Small air cylinders on a handling arm need a removable pin at their ends; one design should serve all three places. Zero is the middle of the joint.

The pin sits in two steel cheeks with 8 H7 bores, whose outer faces are at ±13 mm. Between them is either a rod eye 12 mm wide with a bronze bush, or a cylinder's rear eye 16 mm wide, both with an 8 mm bore. While the arm runs there is 5 mm free beyond each cheek; when it is parked, one side is open. The joint rocks by up to 15° every few seconds.

The worst pull is 850 N, when somebody leans on the arm. A fitter must be able to take the pin out on the line without hammering. Oil mist, no regular greasing. Yearly need: 36.

The 8 mm bores settle the diameter, and strength is not the problem: 850 N bends the pin with about 2.8 N·m, or 57 MPa. Wear matters more, so it is cut from heat-treated 42CrMo4 bar and ground centreless to 7.95 mm. That leaves 0.05 mm of play, and it slides out by hand.

It is held by a spring clip at each end, in grooves 6 mm in diameter and 0.8 mm wide. They start 13.25 mm from the middle, which leaves the clips about 0.3 mm of float outside the cheeks. The pin is 32 mm long, so nearly 2 mm, chamfer included, stands outside each groove to back the clip up, and only 3 mm of the free 5 mm is used. It is the same at both ends and can't be fitted the wrong way round. The ends have 0.5 mm chamfers.

CAD program (CadQuery, mm):

```python
"""Rod pin."""

import cadquery as cq

LEAD = 0.5
PLAY = 0.05
ANCHOR_W = 26
PIN, SPRING_PIN = 8, 6
E_CLIP = {PIN: (6, 12, 0.7), SPRING_PIN: (4, 9, 0.7)}  # DIN 6799: groove, outside, thickness
CLIP_FLOAT = 0.3


def ring(outside, inside, length, at):
    return (
        cq.Workplane("XY", origin=(0, 0, at))
        .circle(outside / 2)
        .circle(inside / 2)
        .extrude(length)
    )


d = PIN
grip = ANCHOR_W

(groove, _, clip), at = E_CLIP[d], grip / 2 + CLIP_FLOAT - 0.05
clip_groove = ring(d + 1, groove, clip + 0.1, at)

pin = (
    cq.Workplane("XY")
    .circle((d - PLAY) / 2)
    .extrude((grip + 6) / 2, both=True)
    .faces("<Z or >Z")
    .edges()
    .chamfer(LEAD)
    .cut(clip_groove)
    .cut(clip_groove.mirror("XY"))
)

result = pin
```
